- Upper cross-piece of a router's sliding Z frame; carries the Z motor and closes the frame.
- Datum: lead-screw axis; all positions are across the frame, in the plane of the rods.
- Below: two 16 mm rods at 66.5 mm either side, with 7.96 mm spigots 2.5 mm long, whose seats must hold a position tolerance of 0.03 mm to keep the rods parallel; two 20 x 20 mm uprights at 36.5 mm either side. All four are tapped M5.
- Above: a 608 bearing round the screw, whose 12.5 mm inner ring turns; a motor spacer 42.3 mm square with M4 threads 16.5 mm either side.
- Motor thrust up to 430 N along the screw.
- Rear face: an M4 cable clip, adjustable sideways.
- Left end: an M5 earth screw with bare metal contact.
- Ten a year.

An adjustable clip and an end thread both come free with slotted profile, so I saw 150 mm of 20 x 40 mm 6063. That length covers the rods with half a millimetre to spare. Laid flat, the 40 mm width gives the motor spacer its seat.

Rods, uprights and screw all lie on the profile's centre line. There a closed strip almost 14 mm wide runs between the slots, and the M5 and M4 screws pass through it. The section is hollow beneath, so the M5 screws are limited to 2 N m.

On the underside two 8 mm seats, 3 mm deep, are bored in one set-up. They place the rods, with 0.04 mm of play across the spigots; the screws only pull. A 14 mm hole in the middle clears the turning inner ring while the outer ring rests on the strip to either side of it. The member is anodised black. Afterwards the earth thread is tapped and the end face round it is filed bare, because the washer under the earth terminal bears there and the anodising insulates.

CAD program (FreeCAD, mm):

```python
"""Top member."""

import math

import FreeCAD as App
import Part
from FreeCAD import Vector

CLEAR = {2: 2.4, 3: 3.4, 4: 4.5, 5: 5.5, 6: 6.6}  # clearance holes
CORE = {3: 2.5, 4: 3.3, 5: 4.2, 6: 5}  # tap drills
LEAD_IN = 0.5
BEARING_PASS = 14
ROD_X = 66.5
MODULE, SLOT, SLOT_LIP, SLOT_W, SLOT_DEEP, PROFILE_WEB, PROFILE_R = 20, 6.2, 1.8, 11, 6.1, 1.5, 1.5  # 20 series, slot 6
MEMBER_L = 150
UPRIGHT_X = 36.5
FRAME_HOLES = (-ROD_X, -UPRIGHT_X, UPRIGHT_X, ROD_X)
SPIGOT_D = 8
SPIGOT_L = 2.5
Z_SPACER_HOLES = 33
FRAME_EARTH_TAP = 9
RIGHT = Vector(1, 0, 0)
UP = Vector(0, 0, 1)
SIDES = (1, -1)  # right, then left


def polygon(points):
    """Face in the XY plane with the given corners."""
    corners = [Vector(x, y, 0) for x, y in points]
    return Part.Face(Part.makePolygon(corners + corners[:1]))


def seat(d, depth):
    """The room of a round seat with its lead-in, up from z = 0."""
    points = [(0, 0), (d / 2 + LEAD_IN, 0), (d / 2, LEAD_IN), (d / 2, depth), (0, depth)]
    corners = [Vector(x, 0, z) for x, z in points]
    return Part.Face(Part.makePolygon(corners + corners[:1])).revolve(Vector(), UP, 360)


def profile_section(cells):
    """Section of a slotted profile of one or two cells, which lie along x."""
    half, core = MODULE / 2, MODULE / 2 - SLOT_DEEP
    skew, lip = PROFILE_WEB / math.sqrt(2), half - SLOT_LIP
    flank = [(SLOT / 2, half), (SLOT / 2, lip), (SLOT_W / 2, lip), (SLOT_W / 2, SLOT_W / 2 + skew), (core - skew, core)]
    centres = [(k - (cells - 1) / 2) * MODULE for k in range(cells)]
    slots = [(x, turn) for x in centres for turn in (0, 180)] + [(centres[0], 90), (centres[-1], -90)]

    width, height = cells * MODULE - 2 * PROFILE_R, MODULE - 2 * PROFILE_R
    outline = Part.makePlane(width, height, Vector(-width / 2, -height / 2, 0)).makeOffset2D(PROFILE_R)

    slot = polygon(flank[::-1] + [(-x, y) for x, y in flank])
    voids = [slot.rotated(Vector(), UP, turn).translated(Vector(x, 0, 0)) for x, turn in slots]
    voids += [Part.Face(Part.Wire(Part.makeCircle(CORE[5] / 2, Vector(x, 0, 0)))) for x in centres]
    if cells == 2:  # the hollow between the cores
        neck = half - SLOT_W / 2 - SLOT_LIP
        quarter = [(SLOT_DEEP, core - skew), (neck, half - neck - skew), (neck, lip)]
        upper = quarter + [(-x, y) for x, y in quarter[::-1]]
        voids.append(polygon(upper + [(-x, -y) for x, y in upper]))
    return outline.cut(voids).Faces[0]


def through_hole(d, x):
    """A drill of diameter d, upright through the member at x."""
    return Part.makeCylinder(d / 2, 2 * MODULE, Vector(x, 0, -MODULE))


# the section's x runs along y, and its y along z
section = profile_section(2).rotated(Vector(), Vector(1, 1, 1), 120)
member = section.translated(Vector(-MEMBER_L / 2, 0, 0)).extrude(RIGHT * MEMBER_L)

holes = [through_hole(BEARING_PASS, 0)]
holes += [through_hole(CLEAR[5], x) for x in FRAME_HOLES]
holes += [through_hole(CLEAR[4], s * Z_SPACER_HOLES / 2) for s in SIDES]
member = member.cut(holes)

spigot_seat = seat(SPIGOT_D, SPIGOT_L + LEAD_IN)
member = member.cut([spigot_seat.translated(Vector(s * ROD_X, 0, -MODULE / 2)) for s in SIDES])

# M5 in the core for the earth wire
member = member.cut(Part.makeCylinder(5 / 2, FRAME_EARTH_TAP, Vector(-MEMBER_L / 2, MODULE / 2, 0), RIGHT))

result = member.removeSplitter()
Part.show(result)
```
